This is the body of a robot arm's elbow joint, 3,000 a year. Its datum is where the joint's axis crosses that of a side port. Along the joint's axis, the turning output face lies at -66 mm. A gear unit 110 mm across, with a 4 mm bearing plate behind it, seats at -23 by twelve M4 screws on a 102 circle, an 85 mm stator lies from -15.5 to 1.5, and a 25 x 37 x 7 ball bearing starts at 8. Brake and electronics follow behind, under a lid on four M3 posts on a 98 circle. The port's face is 70 mm out and takes an arm flange 120 mm across, with a 94.9 mm pilot and twelve M4 bolts on a 105 circle, in open slots that reach out to a radius of 57. On the lid's side, 4 mm behind that face, an M4 screw passes the port's wall into the pilot and keeps the slots from twisting open. Wires pass from the port to the electronics. The joint's drive peaks at 150 N m, its brake slips at 240, and overspray settles on the outside.

The motor needs a sleeve inside the barrel, with free space round it for wires. Milling could reach that space from the lid's end, but only with a long, thin cutter: the gap is 9.5 mm wide and ends up to 70 mm below the rim. At 3,000 a year I cast the body in A356 in a metal mould instead, with a sand core, as the port widens behind its ring. Walls are 4 mm, and barrel and port meet in a 9 mm blend.

All the seats open toward the output end and step down: 110 for the gear, 85.06 for the bonded stator, 37.03 for the bearing. One chucking can turn them on one axis, and chamfers lead each part in. Bosses on the rear wall carry the brake, the electronics and the lid's posts.

The port is nearly as wide as the barrel and so close to the output that its ring reaches past the barrel's nose at -56. Cutting it off there would leave one of the arm flange's slots open to overspray. I let it stand as a lip at the port's face, behind an 8 mm groove that gives the joint's sealing band its room. The thick port ring is cast solid and drilled and tapped afterwards.

The model, in FreeCAD:

```python
"""Medium housing."""

import math
import FreeCAD as App
import Part
from FreeCAD import Vector

PITCH = {3: 0.5, 4: 0.7}
CAP_HEAD = {4: (7, 3)}  # ISO 4762: head, key
HEX_HEAD = {4: (7, 2.8, 8, 0.8)}  # ISO 10644: flats, head, washer, its thickness
LEAD = 0.5  # lead-in chamfer
ROTOR_LEAD = 1  # more than the air gap, by which the magnets draw the rotor aside as it goes in
BOND = 0.03  # a side, for adhesive; on the diameter at the rear bearing
COAT = 0.1  # left for the powder on each barrel
PORT_STEP = 0.6  # the port's barrel lies under the bright flange by this
PORT_RING = 12  # length of the port's tapped ring, less half a bolt's diameter
REGISTER, CORED = 8, 1.5  # a port is bored so deep, and so much wider than its core
LOCK_SEAT, LOCK_PLAY = 1.5, 0.2  # the alignment screw beside each seam: its spot face under the flange's rim, and the play in its hole
NOSE_STEP = 2  # the flat ring laps the housing
NOSE_GROOVE = 8  # between the flat ring's seat and the lip of a port that reaches past it
GEAR_SCREWS = 12  # on each of the gear's two circles
BEARING_WIDE, BEARING_SECTION = 7, 6  # series 68
REAR_JOURNAL, REAR_LIP, PRELOAD_ROOM = 25, 31, 1
WEB, DECK_HIGH, BOSS, HUB_FACE = 4, 10, 8, 48  # the motor's rear wall and its bosses
POST_THREAD = 7
BRAKE_Z = 3.5
LINING = 1.5
WHEEL_Z = BRAKE_Z + LINING  # 1 above the released pin, 1 under the solenoid
BOARD_Z = 15
BRAKE_AT = 112  # degrees from the port
BRAKE_STROKE = 4
PIN_Z = WHEEL_Z - 1  # the top of the released pin, and the mouth of its guide
GUIDE = 10.5
GUIDE_Z = 2
PIN_BOSS, PIN_BOSS_Z, COLLAR_SEAT = 17, 3, 13
SOLENOID_EAR = (2, 10)
SOLENOID_Z = PIN_Z + BRAKE_STROKE
FET_ROW = 18.8  # the half bridges lie so far in from the motor's socket
SINK = 3
SINK_LEG = (16, 13.5)
SINK_BOSS = 9
FET_HIGH = 1
PAD_SET = 2
SINK_Z = BOARD_Z - FET_HIGH - PAD_SET - SINK
UP = Vector(0, 0, 1)
DOWN = Vector(0, 0, -1)


def drill_depth(d, thread):
    return thread + 1.7 * PITCH[d]


class Medium:
    """A joint module. Its origin is where barrel and side port cross; z runs toward the lid, x toward the port."""
    r = 60  # barrel
    out = 66  # to the output face
    port = 70  # to the port's face
    top = 72  # to the lid's top
    rim = 43  # to the middle of the lid's rim
    slant = 17  # of that rim
    blend = 9  # between barrel and port
    posts = (45, 135, 225, 315)  # lid screws, degrees from the port
    post_r = 49
    plate = 4  # bright rim of the output flange
    gap = 6  # room for the seam bolts' heads
    band = 1.5  # depth of the flat ring's seat
    # Seam bolts and pilot, wall
    bolt = 4
    bolts = 12
    bolt_long = 12
    bolt_r = 52.5
    pilot_r = 47.5
    lock = 4  # the alignment screw, which lies its own diameter from the seam
    wall = 4
    # Strain wave gear
    gear_r = 55
    gear_wide = 32
    gear_screw = 4
    gear_screw_r = 51
    gear_screw_long = 30
    carrier = 4
    # Motor, shaft and brake
    stator = 85
    stack = 17
    winding = 5.5
    lead_hole = 8
    pin_r = 36

    # Stations along z, from the output to the lid
    nose = plate + gap - out
    gear_face = plate + gap / 2 - out
    ring_face = gear_face + round(0.4 * gear_wide)
    gear_back = gear_face + gear_wide
    seat = gear_back + carrier
    gear_thread = ring_face + gear_screw_long - seat + 2 * PITCH[gear_screw]
    floor = seat + drill_depth(gear_screw, gear_thread) + 3
    stack_start = seat + 2 + winding
    stack_end = stack_start + stack
    roof = stack_end + winding + 1
    deck = roof + DECK_HIGH
    # Radii and depths that follow
    lead_r = (stator - lead_hole) / 2 + 1.5
    board_r = r - wall - 1.5
    lip_r = r - band + NOSE_GROOVE
    bolt_thread = bolt_long - plate - HEX_HEAD[bolt][3] + 1.6 * PITCH[bolt]


def polar(r, degrees, across=0):
    c, s = math.cos(math.radians(degrees)), math.sin(math.radians(degrees))
    return r * c - across * s, r * s + across * c


def circle_of(r, count, start=None):
    """Points on a bolt circle; they straddle the x axis unless a start is given."""
    return [polar(r, (180 / count if start is None else start) + k * 360 / count) for k in range(count)]


def half_section(points):
    """The face of a turned piece, from its corners in the xz plane."""
    corners = [Vector(x, 0, z) for x, z in points]
    return Part.Face(Part.makePolygon(corners + corners[:1]))


def disc(d, start, end, spots=((0, 0),)):
    return [Part.makeCylinder(d / 2, end - start, Vector(x, y, start)) for x, y in spots]


def at_height(spots, z):
    return [Vector(x, y, z) for x, y in spots]


def tapped(body, points, into, d, thread):
    """Blind tapped holes, into the metal behind a face."""
    body = body.cut([Part.makeCylinder(d / 2, thread, p, into) for p in points])
    return body.cut([Part.makeCylinder((d - PITCH[d]) / 2, drill_depth(d, thread), p, into) for p in points])


def post_spots(s):
    return [polar(s.post_r, a) for a in s.posts]


def ear_spots(s):
    return [polar(s.pin_r + SOLENOID_EAR[0], BRAKE_AT, side * SOLENOID_EAR[1]) for side in (-1, 1)]


def bolt_spots(s):
    return circle_of(s.bolt_r, s.bolts)


def fet_row(s):
    aside = 7  # the power stage clears the optical reader's post
    x, y = polar(s.board_r - 7, 270 + aside)
    return x, y + FET_ROW


def sink_spots(s):
    x, y = fet_row(s)
    return [(x + side * SINK_LEG[0], y - SINK_LEG[1]) for side in (-1, 1)]


def lead_in(body, mouth, into, d, lead=LEAD):
    """A chamfer on the mouth of a bore in a face."""
    return body.cut(Part.makeCone(d / 2 + lead, d / 2 - lead, 2 * lead, mouth, into))


def lock_spot_face(s):
    return CAP_HEAD[s.lock][0] + 2


def seam_holes(s, body):
    """A tapped ring. The alignment screw passes its wall into the pilot: the seam goes together one way only, and can't twist open."""
    points = [Vector(s.port, -y, x) for x, y in bolt_spots(s)]
    body = tapped(body, points, Vector(-1, 0, 0), s.bolt, s.bolt_thread)
    seat = Vector(s.port - s.lock, 0, s.r - LOCK_SEAT)
    body = body.cut(Part.makeCylinder(lock_spot_face(s) / 2, 10, seat, UP))
    return body.cut(Part.makeCylinder((s.lock + LOCK_PLAY) / 2, s.r - s.pilot_r, seat, DOWN))


def tee(s):
    """The skin of a housing: barrel and side port, blended, under the slanted rim."""
    barrel = Part.makeCylinder(s.r - COAT, 4 * s.r, Vector(0, 0, -2 * s.r))
    barrel.rotate(Vector(0, 0, 0), UP, 180)
    port = Part.makeCylinder(s.r - PORT_STEP, 2 * s.r, Vector(0, 0, 0), Vector(1, 0, 0))
    skin = barrel.fuse(port).removeSplitter()
    skin = skin.makeFillet(s.blend, [e for e in skin.Edges if type(e.Curve) not in (Part.Line, Part.Circle)])
    skin = skin.common(Part.makeBox(2 * s.r + s.port, 4 * s.r, 4 * s.r, Vector(-2 * s.r, -2 * s.r, -s.out)))
    above = Part.makeBox(8 * s.r, 8 * s.r, 4 * s.r, Vector(-4 * s.r, -4 * s.r, 0))
    above.Placement = App.Placement(Vector(0, 0, s.rim), App.Rotation(Vector(0, 1, 0), -s.slant))
    return skin.cut(above)


def port_room(s):
    """The cored way from the barrel to a side port, which narrows to the tapped ring."""
    wide, narrow, register = s.r - PORT_STEP - s.wall, s.pilot_r - CORED, s.pilot_r
    ring = s.port - PORT_RING - s.bolt / 2
    section = half_section([(0, 0), (s.port + 10, 0), (s.port + 10, register), (s.port - REGISTER, register),
                            (s.port - REGISTER, narrow), (ring, narrow), (ring - 5, wide), (0, wide)])
    return section.revolve(Vector(0, 0, 0), Vector(1, 0, 0), 360)


def housing_room(s):
    """What the sand core leaves free round the motor's sleeve, under the lid and in the port"""
    floor = s.floor
    room = Part.makeCylinder(s.r - s.wall, s.top - floor, Vector(0, 0, floor))
    room.rotate(Vector(0, 0, 0), UP, 180)
    room = room.fuse(port_room(s)).removeSplitter()
    room = room.cut(disc(2 * s.r - 0.2, -s.out, floor))  # round the gear
    sleeve, hub, web = s.stator / 2 + s.wall, REAR_JOURNAL / 2 + BEARING_SECTION + 3, s.roof + WEB
    section = half_section([(sleeve + 2, floor), (sleeve, floor + 2), (sleeve, web - 1.5), (sleeve - 1.5, web),
                            (hub + 1.5, web), (hub, web + 1.5), (hub, s.deck), (0, s.deck), (0, floor)])
    room = room.cut(section.revolve(Vector(0, 0, 0), UP, 360))
    room = room.cut(disc(BOSS, floor, s.deck, post_spots(s)))
    room = room.cut(disc(PIN_BOSS, floor, s.deck + PIN_BOSS_Z, [polar(s.pin_r, BRAKE_AT)]))
    room = room.cut(disc(BOSS - 1, s.roof, s.deck + SOLENOID_Z, ear_spots(s)))
    room = room.cut(disc(SINK_BOSS, floor, s.deck + SINK_Z, sink_spots(s)))
    for a in s.posts:  # ribs to the far wall
        if 90 < a < 270:
            rib = Part.makeBox(16, 6, s.deck - 3 - floor, Vector(s.post_r, -3, floor))
            rib.rotate(Vector(0, 0, 0), UP, a)
            room = room.cut(rib)
    return room.removeSplitter()


def housing_bores(s):
    """The coaxial bores from the output end, as (diameter, floor): gear, stator, windings, rear bearing, lip"""
    return [(2 * s.gear_r, s.seat), (s.stator + 2 * BOND, s.stack_end), (s.stator - 2, s.roof),
            (REAR_JOURNAL + 2 * BEARING_SECTION + BOND, s.roof + BEARING_WIDE + PRELOAD_ROOM), (REAR_LIP, s.deck + 1)]


def housing_seats(s):
    """Gear, stator and rear bearing, as (diameter, mouth, lead-in)."""
    gear, stack, coils, bearing, _ = housing_bores(s)
    return [(gear[0], s.nose, LEAD), (stack[0], gear[1], LEAD), (bearing[0], coils[1], ROTOR_LEAD)]


def housing(s):
    relief = 2 * s.lip_r
    body = tee(s)
    # the port's ring stays whole beside the nose, and closes the keyholes of the flange on it
    body = body.cut(disc(relief, -s.out, s.nose))
    body = body.cut(housing_room(s))
    for d, floor in housing_bores(s):
        body = body.cut(disc(d, s.nose, floor))
    ring = disc(relief, s.nose, s.nose + NOSE_STEP)[0].cut(disc(2 * (s.r - s.band), s.nose, s.nose + NOSE_STEP))
    body = body.cut(ring).removeSplitter()
    gear_spots = circle_of(s.gear_screw_r, GEAR_SCREWS, 0)
    body = tapped(body, at_height(gear_spots, s.seat), UP, s.gear_screw, s.gear_thread)
    for d, mouth, lead in housing_seats(s):
        body = lead_in(body, Vector(0, 0, mouth), UP, d, lead)
    body = lead_in(body, Vector(s.port, 0, 0), Vector(-1, 0, 0), 2 * s.pilot_r)
    body = seam_holes(s, body)
    body = tapped(body, at_height(sink_spots(s), s.deck + SINK_Z), DOWN, 3, POST_THREAD)
    body = tapped(body, at_height(post_spots(s), s.deck), DOWN, 3, POST_THREAD)
    body = tapped(body, at_height(ear_spots(s), s.deck + SOLENOID_Z), DOWN, 3, POST_THREAD)
    body = body.cut(disc(HUB_FACE, s.deck, s.deck + PIN_Z))
    body = body.cut(disc(COLLAR_SEAT, s.deck + GUIDE_Z, s.deck + PIN_Z, [polar(s.pin_r, BRAKE_AT)]))
    body = body.cut(disc(GUIDE, s.roof - 1, s.deck + GUIDE_Z, [polar(s.pin_r, BRAKE_AT)]))
    body = body.cut(disc(s.lead_hole, s.roof - 1, s.deck, [(s.lead_r, 0)]))
    return body.removeSplitter()


result = housing(Medium)
Part.show(result)
```
